The squeegee of a scrubbing robot trails on a sheet steel arm. We need the link from that arm to its rubber pivot bush. Use the vertical pivot axis and the level of the arm's underside as datum.

The arm begins 62 mm behind the axis and runs on backward; its underside is free for at least 50 mm from there. The lift's carrier plate lies over the pivot from 55 mm behind the axis to 16 ahead, with its underside 2 mm below datum. The bush has a 30 mm body on the axis. Its flange, 56 mm long and 36 wide, needs a seat 24 mm below datum and takes two M5 screws, 21 mm before and behind the axis.

The arm swings 8.8 degrees each way. Stay within 30 mm of the centre plane, because a suction hose passes. If the arm is caught while lifting, 130 N acts 147 mm from the pivot. Wet surroundings; 1,500 a year.

The link has to pass from the arm's underside to a seat 24 mm lower, beneath the carrier. A strip of 5 mm S235, laser cut and bent twice to a 45 degree step, does it. It welds flat under the arm, and steps down before it reaches the carrier, so it stays clear through the swing. Bare S235 rusts in the wet, so it is powder coated together with the arm after welding, with the two M5 threads masked.

A caught arm gives 130 × 0.147 = 19 N m. The strip is 50 mm wide. The weakest section crosses the bush's hole, where 20 mm of width remain. Half the moment has passed into the bush there: 9.6 N m over 82 mm³ is 117 MPa.

The hole is 30.3 mm for the 30 mm body. The two screw holes are tapped M5 in the 5 mm plate, so no nuts hang below. The front end runs 31 mm past the axis, under the whole flange, with 18 mm corners.

The model, in CadQuery:

```python
"""Arm tongue. Welded under the arm's nose, it reaches under the carrier to the pivot.
X points forward, Z up; the pivot axis is at X = -88, Y = 0, and the arm's underside at Z = 148."""

import math
import cadquery as cq
from cadquery.selectors import NearestToPointSelector

SIDES = (-1, 1)  # behind the pivot axis, ahead of it
SHEET = 3
ARM_Z = 151
PIVOT_X = -88
PIVOT_D = 30
PIVOT_SCREW = 21
TONGUE_X = (-196, -168)
TONGUE_Z = 124
TONGUE_W = 50
TAB_T = 5

PIVOT_SCREWS = [(PIVOT_X + s * PIVOT_SCREW, 0) for s in SIDES]

t, (rear, step) = TAB_T, TONGUE_X
high, low = ARM_Z - SHEET - t / 2, TONGUE_Z - t / 2
foot = step + high - low
front = PIVOT_X + PIVOT_SCREW + 10

# The corners of the two 45 degree bends, on the sheet's upper and lower faces
shift = t / 2 * math.tan(math.radians(22.5))
upper = [(step + shift, high + t / 2), (foot + shift, low + t / 2)]
lower = [(step - shift, high - t / 2), (foot - shift, low - t / 2)]


def bend_edges(a, b):
    """The edges across the sheet at two corners (x, z) of its section."""
    return NearestToPointSelector((a[0], 0, a[1])) + NearestToPointSelector((b[0], 0, b[1]))


tongue = (
    cq.Workplane("XZ")
    .polyline(
        [(rear, high + t / 2), *upper, (front, low + t / 2)]
        + [(front, low - t / 2), *lower[::-1], (rear, high - t / 2)]
    )
    .close()
    .extrude(TONGUE_W / 2, both=True)
    .edges(bend_edges(lower[0], upper[1]))
    .fillet(t)  # inside of the bends
    .edges(bend_edges(upper[0], lower[1]))
    .fillet(2 * t)  # outside of the bends
    .edges("|Z")
    .edges(">X")
    .fillet(18)
)

result = (
    tongue.copyWorkplane(cq.Workplane("XY", origin=(0, 0, TONGUE_Z)))
    .pushPoints([(PIVOT_X, 0)])
    .hole(PIVOT_D + 0.3, t)
    .pushPoints(PIVOT_SCREWS)
    .hole(5, t)
)
```
